Design the deck that carries the gun and its supplies on a small four-wheel robot: 95 N in all with the customer's gear, outdoors, 25 a year.

Datum: midway between axles; x aft, y right, z from the floor. Underside: z 240; motor's top: z 233.

- Supports: 7 mm posts at x −158, y ±36, leaning 10° aft; M4 posts at x 172.5, y ±41.
- M4 fixings: uprights x −124, −105, −72, y ±34; bottle block x −39, −14, y −89, −71; magazine x 42, 68, y 84; buffers x −68, y ±10 and x 104, y ±22.5.
- Controls (x, y; thread/flats): (−112, 78) 16/15; (−78, 96) 12/10.6; (−98, 101) 8/7.4. Grommet: 18 mm at (−82, 62).
- The gun's tail dips through x 153 to 213, y −24 to 34.
- Barrel, lowest: z 244 at x −279, falling 20° forwards.
- Front tyres reach in to y ±114 at x −137; rear tyres to ±135.

Every fixing lies in one plane, so a flat sheet does the job: 6061-T6, laser-cut with all its holes, then bent once.

Thickness comes from sag. Over the 331 mm between posts, 95 N bends a 250 mm wide, 3 mm sheet by 1.9 mm; 2 mm sheet would give 6 mm, almost down to the motor.

The sides stand at ±125 mm, inside the rear tyres. Ahead of x −45 they taper to ±100 at x −185, which leaves about 5 mm to a front tyre at full lock and bump. From there the nose bends down 6°. Flat, its tip would lie about 1 mm under the lowered barrel; bent, it clears by about 11 mm.

A 97 × 71 mm opening passes the gun's tail. The leaning posts get slots of 8.2 × 7.3 mm, because a 7 mm post at 10° takes up 7.6 mm of length through 3 mm of sheet. The controls' holes have two flats, which keep the units from turning.

CAD program (CadQuery, mm):

```python
"""Deck."""

import math
import cadquery as cq

SIDES = (-1, 1)
CLEAR = {3: 3.4, 4: 4.5, 5: 5.5, 6: 6.6}
WHEELBASE = 345
TOWER_TOP = 207
DECK_TOP, DECK_T, DECK_HALF = 243, 3, 125
DECK_Z = DECK_TOP - DECK_T
DECK_BEND_X, DECK_BEND_HALF, DECK_BEND, DECK_BEND_R = -185, 100, 6, 12  # the nose tapers clear of the steered tyres, and droops clear of the barrel
DECK_SLOT, GROMMET_AT, GROMMET_D = (125, 222, 35.5), (-82, 62), 18
PANEL = dict(stop=((-112, 78), 16, 15, 28), key=((-78, 96), 12, 10.6, 22), lamp=((-98, 101), 8, 7.4, 14))
BUFFERS = [(x, s * y) for x, y in ((-68, 10), (104, 22.5)) for s in SIDES]
POST_Y = 36
REAR_POST_Y = 41
POST_D = 7
POST_LEAN = 10
POST_FOOT_X = 8
UPRIGHT_Y = 29
UPRIGHT_T = 10
UPRIGHT_SCREWS = (-124, -105, -72)
BOTTLE_Y = -80
BLOCK_FROM = -48
BLOCK_FOOT_SCREWS = [(x, y) for x in (9, 34) for y in (-9, 9)]
POD_Y = 84
STAND_SCREWS = (42, 68)


def outline(points):
    """A closed sketch through points (u, v), or (u, v, r) where the corner is rounded."""
    sketch = cq.Sketch().polygon([p[:2] for p in [*points, points[0]]])
    for p in points:
        if len(p) > 2:
            corner = cq.selectors.NearestToPointSelector((p[0], p[1], 0))
            sketch = sketch.reset().vertices(corner).fillet(p[2])
    return sketch.reset()


def flatted(d, flats, at):
    """A round cutter with two flats, which keep what the hole carries from turning."""
    plane = cq.Workplane("XY", origin=(*at, DECK_Z))
    return plane.circle(d / 2).extrude(DECK_T).intersect(plane.rect(flats, 2 * d).extrude(DECK_T))


FRONT_POST_X = POST_FOOT_X - WHEELBASE / 2 + (DECK_Z + DECK_T / 2 - TOWER_TOP) * math.tan(math.radians(POST_LEAN))
DECK_SCREWS = [*[(x, s * (UPRIGHT_Y + UPRIGHT_T / 2)) for s in SIDES for x in UPRIGHT_SCREWS], *[(BLOCK_FROM + x, BOTTLE_Y + y) for x, y in BLOCK_FOOT_SCREWS], *[(x, POD_Y) for x in STAND_SCREWS]]
DECK_HOLES = [*DECK_SCREWS, *BUFFERS, *[(WHEELBASE / 2, s * REAR_POST_Y) for s in SIDES]]


def deck_outline(half):
    """Points along the right edge, mirrored to the left."""
    return outline([*half, *[(x, -y, *r) for x, y, *r in reversed(half) if y]])


def deck_nose():
    """The part ahead of the bend, which is at x = 0."""
    return deck_outline([(-96, 0, 500), (-86, 84, 18), (0, DECK_BEND_HALF)])


under = cq.Workplane("XY", origin=(0, 0, DECK_Z))
main = under.placeSketch(
    deck_outline([(DECK_BEND_X, DECK_BEND_HALF), (-45, DECK_HALF, 300), (135, DECK_HALF, 20), (180, 82, 30), (295, 50, 25)])
).extrude(DECK_T)

bend = (
    cq.Workplane("YZ", origin=(DECK_BEND_X, 0, DECK_Z - DECK_BEND_R))
    .moveTo(0, DECK_BEND_R + DECK_T / 2)
    .rect(2 * DECK_BEND_HALF, DECK_T)
    .revolve(DECK_BEND, (0, 0), (-1, 0))
)

sin, cos = math.sin(math.radians(DECK_BEND)), math.cos(math.radians(DECK_BEND))
nose_plane = cq.Plane(
    origin=(DECK_BEND_X - DECK_BEND_R * sin, 0, DECK_Z - DECK_BEND_R + DECK_BEND_R * cos),
    xDir=(cos, 0, sin),
    normal=(-sin, 0, cos),
)
nose = cq.Workplane(nose_plane).placeSketch(deck_nose()).extrude(DECK_T)

# the cradle's tail and its servo dip through
slot = (
    under.moveTo(sum(DECK_SLOT[:2]) / 2, 0)
    .rect(DECK_SLOT[1] - DECK_SLOT[0], 2 * DECK_SLOT[2])
    .extrude(DECK_T)
    .edges("|Z")
    .fillet(5)
)
posts = under.pushPoints([(FRONT_POST_X, s * POST_Y) for s in SIDES]).slot2D(POST_D + 1.2, POST_D + 0.3).extrude(DECK_T)
grommet = under.moveTo(*GROMMET_AT).circle(GROMMET_D / 2).extrude(DECK_T)
screws = under.pushPoints(DECK_HOLES).circle(CLEAR[4] / 2).extrude(DECK_T)

deck = main.union(bend).union(nose).cut(slot).cut(posts).cut(grommet)
for at, d, flats, _ in PANEL.values():
    deck = deck.cut(flatted(d + 0.25, flats + 0.25, at))
deck = deck.cut(screws)

result = deck
```
